Four suction-cup arms fold between two 5 mm steel plates whose inner faces are 41 mm apart. Each arm is a 40 mm square tube that turns on a pivot through a 16 mm bore and must stop 45° to each side. That makes four pivots and eight stops in a machine, 1,200 pieces a year if one part serves for both. The plates have holes for M8 at every place. At the end of its swing an arm's centreline lies 28 mm from the middle of its stop. If half the cups fail, a pivot carries up to 8 kN crosswise, which the tube's two walls bring in close to the plates. The posts also keep the plates apart. Site weather applies.

Half the arm's width is 20 mm, so a stop 28 mm from its centreline needs a radius of 8. The pivot's bore is 16 as well. One round post therefore does both jobs, and at 1,200 a year that makes a good bar job on the lathe.

The diameter is 15.95 mm, so that an arm turns freely. The length of 41 mm sets the distance of the plates and leaves the tube 0.5 mm on each side.

Each end is tapped M8, 13 mm deep, for a screw through the plate. The drilled holes end about 3 mm apart, so the middle stays closed. Round a thread about 150 mm² remain; with 4 kN at each end the shear is 27 MPa. Free-cutting steel is enough, and zinc plating keeps off rust.

CAD program (FreeCAD, mm):

```python
"""Carrier post. An arm's pivot or stop, screwed to both plates."""

import FreeCAD as App
import Part
from FreeCAD import Vector

PLAY = 0.05  # comes off every pin that runs or slides in
EDGE = 0.5  # lead-in chamfer
PITCH = {3: 0.5, 4: 0.7, 5: 0.8, 6: 1, 8: 1.25, 10: 1.5, 12: 1.75, 16: 2}
CARRIER_GAP = 41
CARRIER_POST_D = 16


def blind_sizes(d, depth, pitch):
    """The tap drill of a thread, and how deep it runs at its full diameter."""
    return round(d - pitch, 1) if d < 15 else round(2 * (d - pitch)) / 2, depth + 3 * pitch


def blind_thread(d, depth, pitch=None):
    """The room of a countersunk, blind tapped hole that runs down from z = 0, with the drill's run-on and point."""
    (core, drilled), mouth = blind_sizes(d, depth, pitch or PITCH[d]), min(EDGE, round(d / 20, 1))
    point = 0.3 * core
    countersink = Part.makeCone(d / 2, d / 2 + mouth, mouth, Vector(0, 0, -mouth))
    thread = Part.makeCylinder(d / 2, depth - mouth, Vector(0, 0, -depth))
    run_on = Part.makeCylinder(core / 2, drilled - depth, Vector(0, 0, -drilled))
    tip = Part.makeCone(0, core / 2, point, Vector(0, 0, -drilled - point))
    return countersink.multiFuse([thread, run_on, tip])


r = (CARRIER_POST_D - PLAY) / 2
post = Part.makeCylinder(r, CARRIER_GAP)
post = post.makeChamfer(EDGE, [e for e in post.Edges if isinstance(e.Curve, Part.Circle)])

room = blind_thread(8, 13)
post = post.cut(room.rotated(Vector(0, 0, 0), Vector(1, 0, 0), 180))
post = post.cut(room.translated(Vector(0, 0, CARRIER_GAP)))

result = post
Part.show(result)
```
